Our alternator has only one bearing, at its far end. At the drive end the engine's flywheel carries the rotor, through two like discs laid face to face. Design that disc.

All sizes are about the shaft axis. The flywheel's recess is 466.7 mm across and takes eight M12 bolts on 438.15 mm. The rotor's hub is 170 mm across, with eight M16 bolts on 130 mm, turned 22.5 degrees from the M12 ones. A 59.9 mm pilot on the shaft centres the disc. The hub's face will be turned to suit the thickness you choose.

The pair passes 2,180 N m steadily and 2,400 N m at peak, at 1,500 rpm, and carries about 2 kN of rotor weight. It must give way a little when engine and alternator aren't quite in line. Cooling air, sometimes damp, blows past. 300 a year.

The disc has to be stiff in twist and soft in bending, so I make it thin. Two discs of 2 mm have the same section for torque as one of 4 mm, but only a quarter of its bending stiffness, since that goes with the cube of thickness.

The most stressed ring is at the hub's edge, 85 mm from the axis. At peak torque the shear there is 2,400 / (2π × 0.085² × 0.004) = 13 MPa. That leaves the strength for bending, which reverses with every turn. For that reason I take S355 instead of plain mild steel.

It is a flat part with round holes, so a laser cuts the blank and the bolt holes. But a laser holds only about ±0.1 mm on a disc this wide, which could use up all the play at the rims that centre it. So the outside and the bore are cut with 1 mm to spare, and then turned in one clamping, with the discs in a stack: the outside to +0/-0.05 mm, the bore to +0.05/0 mm. All burrs come off, so that the pair lies flat. The outside is 466.6 mm, 0.1 mm under the recess, and the bore is 60 mm for the pilot. Bolt holes are 13.5 and 17 mm, because the two rims do the centring and the bolts only clamp. Zinc plating of 8 µm keeps rust off without disturbing the fits.

The part in OpenSCAD (millimetres):

```openscad
// Coupling disc. SAE 14 disc.

$fn = 360;

DISC_D = 466.7;
DISC_CIRCLE = 438.15;
DISC_T = 2;
HUB_CIRCLE = 130;
PILOT_D = 60;
eps = 0.01;

// Points on a pitch circle about z.
function circle_of(d, count, start = 0) =
    [for (k = [0 : count - 1])
        let (a = start + 360 * k / count)
        [d / 2 * cos(a), d / 2 * sin(a), 0]];

// Holes through the sheet that lies at the points.
module pierce(d, points, reach = 7) {
    for (p = points)
        translate(p)
            cylinder(h = 2 * reach, d = d, center = true);
}

module tube(d, bore, length) {
    difference() {
        cylinder(h = length, d = d);
        translate([0, 0, -eps])
            cylinder(h = length + 2 * eps, d = bore);
    }
}

HUB_BOLTS = circle_of(HUB_CIRCLE, 8, start = 22.5);

difference() {
    tube(DISC_D - 0.1, PILOT_D, DISC_T);
    pierce(17, HUB_BOLTS);
    pierce(13.5, circle_of(DISC_CIRCLE, 8));
}
```
